Users set a robotic mower's cutting height with this knob, often with wet hands: nine settings, 36° apart.

Take z = 0 at the top of the lid's bearing boss, on which the knob rests. The dial's floor is at z = -0.5 and its marks begin 37.3 mm from the axis. They must stay visible.

A splined stem stands up to z = 6.5: core 8.2 mm, five teeth 2.2 mm wide out to radius 5.3, at 60° with the place toward the tail left empty. The teeth taper off over the last 2 mm. The stem takes a 3.9 mm screw from above. A 5 mm ball, 16 mm from the axis toward the tail, is pushed up with 14 N and must hold each setting. It can rise 1.6 mm above z = 0.

A cap, 30 mm across and 1.6 thick, hides the screw. It has two 5 mm legs, centred 2 mm toward the tail with outer faces at x = ±11.6, which hook under a floor at z = 6.5. Abuse torque is 3 N m. Outdoors, 30,000 a year.

Wet fingers need shape rather than friction, so the grip has five lobes, 35 mm out at the tips and 23.5 in the valleys. It is moulded in ASA for the sun, hollow, with 2 mm walls in the grip. Round the cap's recess, though, hub and ring merge into one wall. With a recess 26.6 mm across under the cap it would be 3.8 mm thick, cool more slowly and perhaps sink beside the cap. The recess is therefore 29 mm across, which leaves about 2.6 mm of wall and a 0.4 mm ledge for the cap. The hub, 3.6 mm thick between its grooves, can sink only out of sight. The skirt is 72 mm across, so its edge at radius 36 leaves the marks free. A groove in one lobe is the pointer. A cutter set level with the lobe's sloping top would only touch it and cut nothing, and the setting couldn't be read, so the groove is sunk 0.8 mm, which leaves 1.2 mm of wall under it. Its inner end, square to the slope, overhangs by 0.2 mm; in the mould that end must be made upright, or the knob catches there as the mould opens.

The hub copies the stem's spline with 0.06 mm of play. With one tooth missing, the pointer can't be set wrongly. At 3 N m each tooth carries about 128 N, which is about 20 MPa on its flank.

Under the knob a ring at radius 16 runs over the ball. It has a notch every 36°, 1.4 mm deep with a 120° opening. Before friction, leaving a notch takes 14 x tan 30° x 16 = 0.13 N m, only 4 N at a lobe's tip.

A 2 mm floor over the stem takes the screw and two slots for the cap's legs. The cap lies in a recess, with a notch for prising it off. If the notch ended level with the cap's underside, no blade would get under the cap, so it goes 1 mm deeper. It also reaches 1.2 mm past the cap's edge, which lets a small screwdriver lean in and lift, and leaves 1 mm of wall behind it. Rain that enters there runs out through the legs' slots.

The part in build123d (millimetres):

```python
"""Height knob, upright about its axis, with the tail toward +y. The brief's z = 0 is at KNOB_Z = 186 here."""

import math
from build123d import *

CLEAR_4 = 4.5
CREASE = 20  # faces that meet at a smaller angle need no radius
STEP_ANGLE = 36
KNOB_D, KNOB_Z, KNOB_TOP, LOBE_R, VALLEY_R, KNOB_WALL = 72, 186, 203, 34, 23.5, 2
KNOB_CAP_D, CAP_T = 30, 1.6
CAP_LEG = (11.6, 2)
CAP_LEG_W = 5
STEM_D = 11
STEM_TOP = 192.5
SPLINE_D, SPLINE_R, SPLINE_W = 8.2, 5.3, 2.2
DETENT_R = 16
NOTCH = 1.4
NOTCH_ANGLE = 120
TRACK_Z = KNOB_Z + 0.6


def slope(degrees):
    return math.tan(math.radians(degrees))


def flat(ring, z, grow=0.0):
    """A ring of points laid at one height, and moved out by grow."""
    out = []
    for before, point, after in zip([ring[-1], *ring], ring, [*ring[1:], ring[0]]):
        away = Vector(after[1] - before[1], before[0] - after[0]).normalized() * (grow(point) if callable(grow) else grow)
        out.append((point[0] + away.X, point[1] + away.Y, z))
    return out


def moved_in(points, inset):
    """An anticlockwise polygon with every side moved in."""
    out = []
    for before, point, after in zip([points[-1], *points], points, [*points[1:], points[0]]):
        a, b = (Vector(p[1] - q[1], q[0] - p[0]).normalized() for p, q in ((before, point), (point, after)))
        shift = (a + b) * inset / (1 + a.dot(b))
        out.append((point[0] + shift.X, point[1] + shift.Y))
    return out


def outline(points, z=0.0, radius=0.0):
    """A flat polygon with round corners."""
    wire = Wire.make_polygon([(x, y, z) for x, y in points])
    return wire.fillet_2d(radius, wire.vertices()) if radius > 0 else wire


def prism(points, z0, z1, draft=1.0, radius=0.0, inset=0.0):
    """An anticlockwise polygon at z0, drawn to z1; it narrows on the way by the draft."""
    face = Face(outline(moved_in(points, inset), z0, radius and max(radius - inset, 0.3)))
    way = Vector(0, 0, z1 - z0)
    if face.normal_at().Z * way.Z < 0:
        face = -face
    return Solid.extrude_taper(face, way, draft) if draft else Solid.extrude(face, way)


def rectangle(w, h, x=0.0, y=0.0):
    return [(x - w / 2, y - h / 2), (x + w / 2, y - h / 2), (x + w / 2, y + h / 2), (x - w / 2, y + h / 2)]


def across(points, half=260.0, radius=0.0):
    """A side outline (y, z), drawn right across."""
    return Solid.extrude(Face(outline(points, -half, radius)), (0, 0, 2 * half)).moved(Plane.YZ.location)


def cone(d, z0, z1, draft=1.0, at=(0, 0)):
    """A round of diameter d at z0, which narrows toward z1."""
    plane = Plane((*at, z0), x_dir=(1, 0, 0), z_dir=(0, 0, z1 - z0))
    if not draft:
        return Solid.make_cylinder(d / 2, abs(z1 - z0), plane)
    return Solid.make_cone(d / 2, d / 2 - abs(z1 - z0) * slope(draft), abs(z1 - z0), plane)


def one(shape):
    """The largest solid that a boolean gave."""
    solids = [s for item in (shape if isinstance(shape, list) else [shape]) for s in item.solids()]
    return solids[0] if len(solids) == 1 else max(solids, key=lambda s: s.volume)


def corners(shape, where=lambda p: True, inside=True):
    """The sharp inside corners of a shape, or its outside ones, whose middles lie where asked."""
    meeting = {}
    for face in shape.faces():
        for edge in face.edges():
            meeting.setdefault(edge, []).append((face, edge))
    found = []
    for (a, edge), (b, _) in (faces for faces in meeting.values() if len(faces) == 2):
        point = edge @ 0.5
        if where(point):
            first, second = a.normal_at(point), b.normal_at(point)
            if first.get_angle(second) > CREASE and (first.cross(second).dot(edge % 0.5) < 0) == inside:
                found.append(edge)
    return found


def blend(solid, radius, where=lambda p: True, inside=True):
    """The solid with those corners rounded; as it is, for no radius."""
    return one(solid.fillet(radius, corners(solid, where, inside))) if radius else solid


def sides(*places):
    """Places on the right, and their twins on the left."""
    return [(s * p[0], *p[1:]) for p in places for s in (1, -1)]


def polar(radius, *angles):
    return [(radius * math.cos(math.radians(a)), radius * math.sin(math.radians(a))) for a in angles]


def section(points):
    """A sketch (radius, height) to revolve about Z."""
    return Face(Wire.make_polygon([(r, 0, z) for r, z in points]))


def Round(d, z0, z1, draft=1.0, mode=Mode.ADD):
    """A boss or hole of diameter d at z0, which narrows toward z1 by the draft."""
    add(cone(d, z0, z1, draft), mode=mode)


def Pad(points, z0, z1, draft=1.0, radius=0.0, mode=Mode.ADD):
    """A pad, rib or pocket: an outline at z0, which narrows toward z1 by the draft."""
    add(prism(points, z0, z1, draft, radius), mode=mode)


def star(z, inset):
    """The five lobes of the knob; one points to the scale."""
    half = [(LOBE_R, 9.5), (VALLEY_R + 2, 20), (VALLEY_R, 36), (VALLEY_R + 2, 52)]
    points = [polar(r, a - 90)[0] for r, a in (*((r, -a) for r, a in reversed(half)), *half)]
    points = [Vector(*p) for p in flat(points, z, -inset)[1:-1]]
    lobe = Edge.make_spline(points, [Vector(-p.Y, p.X) * 0.3 for p in (points[0], points[-1])], parameters=list(range(6)), scale=False)
    return Wire([lobe.rotate(Axis.Z, 72 * k) for k in range(5)])


def knob_body(inset):
    grip = Solid.make_loft([star(KNOB_Z - inset, inset), star(KNOB_TOP - 5.5 - inset / 2, inset + 0.6), star(KNOB_TOP, inset + 3.2 - inset / 4)], ruled=True)
    crown_line = [(0, 170), (45, 170), (45, KNOB_TOP - 7.5 - inset), (17, KNOB_TOP - 0.2 - inset), (0, KNOB_TOP - 0.2 - inset)]
    return one(grip & Solid.revolve(section(crown_line), 360, Axis.Z))


def spline(play):
    """Five teeth in six places, so that the knob goes on one way only."""
    tooth = prism(rectangle(3 + 2 * play, SPLINE_W + 2 * play, SPLINE_R - 1.5), KNOB_Z - 0.2, STEM_TOP, 0.6)
    return one(cone(SPLINE_D + 2 * play, KNOB_Z - 0.2, STEM_TOP, 0.6).fuse(*(tooth.rotate(Axis.Z, 150 + 60 * k) for k in range(5))))


KNOB_CAP_Z = KNOB_TOP - 0.2 - CAP_T  # the cap lies flush

seat, floor, radius = KNOB_CAP_D / 2 - 1.5, STEM_TOP + KNOB_WALL, KNOB_WALL / 2
with BuildPart() as knob:
    add(knob_body(0))
    Round(KNOB_D + 8, KNOB_Z, KNOB_Z + KNOB_WALL, 0)
    fillet(corners(knob.part), radius)
    revolve(section([(KNOB_D / 2, KNOB_Z), (KNOB_D, KNOB_Z), (KNOB_D, KNOB_TOP), (KNOB_D / 2 - KNOB_WALL * slope(15), KNOB_TOP), (KNOB_D / 2 - KNOB_WALL * slope(15), KNOB_Z + KNOB_WALL)]), Axis.Z, mode=Mode.SUBTRACT)
    add(blend(knob_body(KNOB_WALL), radius, lambda p: p.Z > KNOB_Z, inside=False), mode=Mode.SUBTRACT)
    # hub on the stem's spline, and the track of the detent with a notch at each step
    Round(2 * seat + 4.2, STEM_TOP, KNOB_TOP - 1, -1)
    Round(STEM_D + 4.6, KNOB_Z, STEM_TOP + 1, -1)
    revolve(section([(DETENT_R - 1, TRACK_Z), (DETENT_R + 1, TRACK_Z), (DETENT_R + 1.2, KNOB_TOP - 1.2), (DETENT_R - 1.3, KNOB_TOP - 1.2)]), Axis.Z)
    Round(2 * seat + 2, floor, KNOB_CAP_Z, -1, Mode.SUBTRACT)  # wide, so that the wall round it doesn't sink
    fillet(corners(knob.part, lambda p: math.hypot(p.X, p.Y) < DETENT_R + 2 and abs(p.Z - KNOB_CAP_Z) > 0.1), radius)
    half = (NOTCH + 1) * slope(NOTCH_ANGLE / 2)
    with PolarLocations(DETENT_R, 360 // STEP_ANGLE, 90):
        add(across([(-half, TRACK_Z - 1), (half, TRACK_Z - 1), (0, TRACK_Z + NOTCH)], 2), mode=Mode.SUBTRACT)
    add(spline(0.06), mode=Mode.SUBTRACT)
    Round(KNOB_CAP_D + 0.2, KNOB_CAP_Z, KNOB_TOP, -2, Mode.SUBTRACT)
    with Locations((0, KNOB_CAP_D / 2)):  # to prise the cap off
        Pad(rectangle(3.2, 2.4), KNOB_CAP_Z - 1, KNOB_TOP, -2, mode=Mode.SUBTRACT)
    Round(CLEAR_4, STEM_TOP - 1, floor + 1, 0, Mode.SUBTRACT)
    with Locations(*sides((CAP_LEG[0] - 0.95, CAP_LEG[1]))):  # for the cap's legs
        Pad(rectangle(2, CAP_LEG_W + 0.3), STEM_TOP - 1, floor + 1, 0, mode=Mode.SUBTRACT)
    with Locations((0, 5.5 - LOBE_R, KNOB_TOP - 4)):  # the pointer, 0.8 under the lobe's sloping top
        Box(1.2, 6, 1.6, rotation=(14.6, 0, 0), align=(Align.CENTER, Align.CENTER, Align.MIN), mode=Mode.SUBTRACT)

result = knob.part
```
